Job: the standing half of the last pumping stage in a turbomolecular pump. A smooth rotor skirt, radius 78, turns clockwise seen from above at 36,500 rpm and must drag gas downward along your part. The skirt grows 0.25 mm at speed and 0.1 mm with heat, and may wander 0.1 mm.

Datum z = 0 is the seat in the base, up positive.
- Base: bore of radius 110 above the seat, twelve M6 threads at radius 100.5, the first at 15°. Below the seat, a well of radius 94 down to z = -46, then an exhaust channel of radius 93.5 with its floor at z = -86.
- Skirt: z = -70 to 13.
- Above: a stator rim rests on you at z = 14.5, between radii 107 and 109.8, and passes on 80 kN of clamping force. A ring of bore radius 110 centres on your edge.

A seizing rotor may put 16 kN m on the part. Corrosive gas, up to 80 °C. 600 a year.

Gas has to be carried down and squeezed on the way, so the bore has eight right-hand grooves with a lead of 160 mm. A clockwise skirt drives gas down a right-hand thread. The grooves shrink from 8.2 mm deep at the top to 2.2 mm at the foot.

The bore is radius 78.8. Growth and wander take 0.45 mm of the 0.8 mm gap and leave 0.35 mm.

The body is turned from 6061-T6, the grooves are five-axis milled, and nickel plating guards it from the gas. The grooves are open at both ends, so the cutter runs out freely.

A 12 mm flange takes the counterbored screws. A lip at its edge rises to 14.5 mm and carries the clamping force outside the screw heads. The barrel, radius 93, can stretch 1 mm in the well and 0.5 mm in the channel.

Twelve M6 screws at 455 MPa in shear would hold 12 × 20.1 × 455 × 0.1005 = 11 kN m. That is 5 kN m short of 16, so the flange takes twenty-four M6 screws on the same circle, one every 15°. They hold 24 × 20.1 × 455 × 0.1005 = 22 kN m, and a crash test must still settle it. The base has threads for only half of them, so its designer is asked for twelve more M6 threads of the same depth, midway between the first twelve. Until they are cut, only twelve screws hold, still 5 kN m short, and no pump may run with this part.

The part in FreeCAD (millimetres):

```python
"""Drag stator. Right-hand grooves, steadily shallower toward the outlet."""

import FreeCAD as App
import Part
from FreeCAD import Vector

CLEAR = {3: 3.4, 4: 4.5, 5: 5.5, 6: 6.6, 8: 9, 10: 11}
SINK = {5: (10, 5.5), 6: (11, 6.2)}  # counterbores: diameter and depth
PLAY, EDGE = 0.05, 0.5  # off a spigot's radius, chamfer
WELL_R = 94
SHROUD_R = 107
STEP_R = 110
DRAG_R = WELL_R - 1
DRAG_FLANGE_T = 14.5
DRAG_TOP = 12
DRAG_L = 82
DRAG_BOLTS = (6, 100.5, 24, 15)  # twelve would shear in a rotor crash
SKIRT_R = 78
SKIRT_GAP = 0.8
GROOVES, GROOVE_LEAD, GROOVE_LAND, GROOVE_IN_R, GROOVE_OUT_R = 8, 160, 4, 87, 81
AXIS = Vector(0, 0, 1)


def circle_of(bolts):
    m, r, n, start = bolts
    return [App.Rotation(AXIS, start + 360 * i / n).multVec(Vector(r, 0, 0)) for i in range(n)]


def section(*corners):
    """Half section of a turned piece; a corner is (r, z) or (r, z, chamfer)."""
    ends = [Vector(corner[0], 0, corner[1]) for corner in corners]
    points = []
    for i, corner in enumerate(corners):
        if len(corner) == 3:
            for other in (ends[i - 1], ends[(i + 1) % len(ends)]):
                points.append(ends[i] + (other - ends[i]).normalize() * corner[2])
        else:
            points.append(ends[i])
    return Part.Face(Part.makePolygon(points + points[:1]))


def counterbore(z, bolts):
    m = bolts[0]
    d, depth = SINK[m]
    tools = []
    for p in circle_of(bolts):
        top = p + Vector(0, 0, z)
        tools.append(Part.makeCylinder(CLEAR[m] / 2, z + 1, top, Vector(0, 0, -1)))
        tools.append(Part.makeCylinder(d / 2, depth, top, Vector(0, 0, -1)))
    return tools


def drag_section():
    bore, foot = SKIRT_R + SKIRT_GAP, DRAG_TOP - DRAG_L
    return section((bore, foot), (DRAG_R, foot, 1), (DRAG_R, 0), (STEP_R - PLAY, 0, EDGE), (STEP_R - PLAY, DRAG_FLANGE_T, 0.3),
                   (SHROUD_R, DRAG_FLANGE_T), (SHROUD_R, DRAG_TOP), (bore, DRAG_TOP))


foot = DRAG_TOP - DRAG_L

start = foot - 2 * GROOVE_LAND
r1, r2 = SKIRT_R - 1, GROOVE_IN_R + 1
profile = Part.makePolygon([
    Vector(r1, 0, start),
    Vector(r2, 0, start),
    Vector(r2, 0, start + GROOVE_LAND),
    Vector(r1, 0, start + GROOVE_LAND),
    Vector(r1, 0, start),
])
helix = Part.makeHelix(GROOVE_LEAD, DRAG_L + 3 * GROOVE_LAND, SKIRT_R)
helix.translate(Vector(0, 0, start))
land = Part.Wire(helix.Edges).makePipeShell([profile], True, True)
lands = [land.rotated(Vector(0, 0, 0), AXIS, 360 * i / GROOVES) for i in range(GROOVES)]

grooves = Part.makeCone(GROOVE_OUT_R, GROOVE_IN_R, DRAG_L, Vector(0, 0, foot)).cut(lands)

stator = drag_section().revolve(Vector(0, 0, 0), AXIS, 360)
stator = stator.cut(grooves)
stator = stator.cut(counterbore(DRAG_TOP, DRAG_BOLTS))

result = stator.removeSplitter()
Part.show(result)
```
